By a 50° turn of the hand, with 2 N m at most, this part draws the drive unit of a burette onto its pump housing with about 120 N, and holds it without play against a thrust of 80 N, or 278 N at stall. With z = 0 at the joint, the drive unit has a foot 58 mm across, widening above z = 7 mm, with two lugs at 0° and 180°, 20 mm wide, 62 mm across and 3.5 mm high; the housing has a 58 mm neck, widening below z = -5 mm, with two claws at 90° and 270°, 20 mm wide and 62 mm across, whose undersides rise anticlockwise with a lead of 8 mm and lie at z = -2.7 mm in the middle. An arrow on the housing at 90°, below the neck, is there for a release mark. Moulding errors of 0.4 mm must be taken up, two 2 x 4 mm pins meet the lugs to limit the turn, and the part stays on the drive unit, which is wiped but never steamed; 2,000 a year.

A plain bayonet needs play to turn, so this ring wedges. Two ramps with the claws' 8 mm lead slide under them. At 30.1 mm radius the slope is 2.4°, or 0.042, far below a friction of 0.25, so the ring can't work loose by itself. Another 19.4° of turn, until the claws meet the ends of the ramps' slots, takes up 19.4 / 360 x 8 = 0.43 mm of error.

Under the claws the ledge is only 1.5 mm thick at its thin end. At stall each takes 139 N, 1.3 mm from its root: 139 x 1.3 / (20 x 1.5² / 6) = 24 MPa. PP, which yields at about 30 MPa, would be near its limit; brass is not. The ring is turned from tube, its slots and ramps are milled, and it is chrome plated.

An inner groove 3.8 mm high takes the lugs, and a 3 mm lip above them carries the ring. Slots open at the bottom let the claws in. Two radial holes of 1.98 mm hold the pins by a press fit. One of two shallow marks outside shows the release position.

The part in CadQuery (millimetres):

```python
"""Lock ring, drawn as turned tight. It hangs on the drive unit's lugs, which end its turn at two pins, and comes off with the drive unit. Its ramps wedge under the housing's claws, and pull the drive unit onto the housing.
Here z = 0 is the ring's underside, 4.5 below the joint; DECK_Z and LOCK_Z are the joint and that underside in the housing's own heights."""

from math import asin, cos, degrees, radians, sin
import cadquery as cq

LIGHT = 0.02
DECK_Z = 52
LOCK_R, LOCK_Z, LOCK_H, MARK_AT, MARK_D, MARK_DEPTH = 34, 47.5, 11, -78, 3, 0.4
LUG_R = 31
LUG_W = 20
LUG_H = 3.5
FOOT_R = 29
FOOT_IN = 26.4
CLAWS, BAYONET, OVERTURN, STOP_PIN_L, STOP_PIN_R = (90, 270), 50, 25, 4, 29.6  # the ring's turn from release to tight, and on from there
RAMP_LEAD, RAMP_Z, RAMP_ARC, ENTRY_ARC, GAP_W = 8, 1.9, (-28, 36), (-76, -24), 4  # from a claw's middle; another 19.4 degrees take up 0.43
PIN_D = 2


def polar(r, angle):
    return r * cos(radians(angle)), r * sin(radians(angle))


def over_ramp(start, end):
    """What lies over the bayonet's helix between two angles; its z is the lock ring's, its +x a claw's middle."""
    helix = cq.Wire.makeHelix(RAMP_LEAD, RAMP_LEAD * (end - start) / 360, LUG_R)
    return (
        cq.Workplane("XZ")
        .polyline([(FOOT_IN, 0), (LOCK_R, 0), (LOCK_R, LOCK_H), (FOOT_IN, LOCK_H)])
        .close()
        .sweep(helix, isFrenet=True)
        .rotate((0, 0, 0), (0, 0, 1), start)
        .translate((0, 0, RAMP_Z + RAMP_LEAD * start / 360))
    )


LIP_Z = DECK_Z + LUG_H - LOCK_Z
LOCK_OUT = [(LOCK_R - 0.6, 0), (LOCK_R, 0.6), (LOCK_R, LOCK_H - 0.8), (LOCK_R - 0.8, LOCK_H)]
LOCK_BORE, LOCK_GROOVE, LOCK_FLOOR = FOOT_R + 0.2, LUG_R + 0.3, DECK_Z - LOCK_Z - 0.3
LOCK_IN = [(LOCK_BORE, LOCK_H), (LOCK_BORE, LIP_Z), (LOCK_GROOVE, LIP_Z), (LOCK_GROOVE, LOCK_FLOOR), (LOCK_BORE, LOCK_FLOOR), (LOCK_BORE, 0)]
GAP_R, RING_MARKS = LOCK_GROOVE + 0.1 - GAP_W / 2, (MARK_AT, CLAWS[0] - BAYONET)
LUG_ANGLE = degrees(asin((LUG_W + PIN_D) / 2 / (STOP_PIN_R + 0.35)))
STOP_PINS = (180 - LUG_ANGLE - BAYONET, LUG_ANGLE + OVERTURN)


def ring_gap(start, end, height):
    """An arc-shaped slot with round ends."""
    inner, outer, middle = GAP_R - GAP_W / 2, GAP_R + GAP_W / 2, (start + end) / 2
    return (
        cq.Workplane("XY")
        .moveTo(*polar(outer, start))
        .threePointArc(polar(outer, middle), polar(outer, end))
        .tangentArcPoint(polar(inner, end), relative=False)
        .threePointArc(polar(inner, middle), polar(inner, start))
        .tangentArcPoint(polar(outer, start), relative=False)
        .close()
        .extrude(height)
    )


entry = ring_gap(*ENTRY_ARC, LOCK_FLOOR)
ramp = ring_gap(*RAMP_ARC, LOCK_H).intersect(over_ramp(RAMP_ARC[0] - 10, RAMP_ARC[1] + 10))
marks = (
    cq.Workplane("XY")
    .pushPoints([polar(LOCK_R + MARK_D / 2 - MARK_DEPTH, angle) for angle in RING_MARKS])
    .circle(MARK_D / 2)
    .extrude(LOCK_H)
)
pin_hole = (
    cq.Workplane("YZ", origin=(STOP_PIN_R, 0, LIP_Z - LUG_H / 2))
    .circle((PIN_D - LIGHT) / 2)
    .extrude(2 * STOP_PIN_L)
)

ring = cq.Workplane("XZ").polyline(LOCK_OUT + LOCK_IN).close().revolve(360, (0, 0, 0), (0, 1, 0))
for angle in CLAWS:
    ring = ring.cut(entry.rotate((0, 0, 0), (0, 0, 1), angle))
    ring = ring.cut(ramp.rotate((0, 0, 0), (0, 0, 1), angle))
ring = ring.cut(marks)
for angle in STOP_PINS:
    ring = ring.cut(pin_hole.rotate((0, 0, 0), (0, 0, 1), angle))

result = ring
```
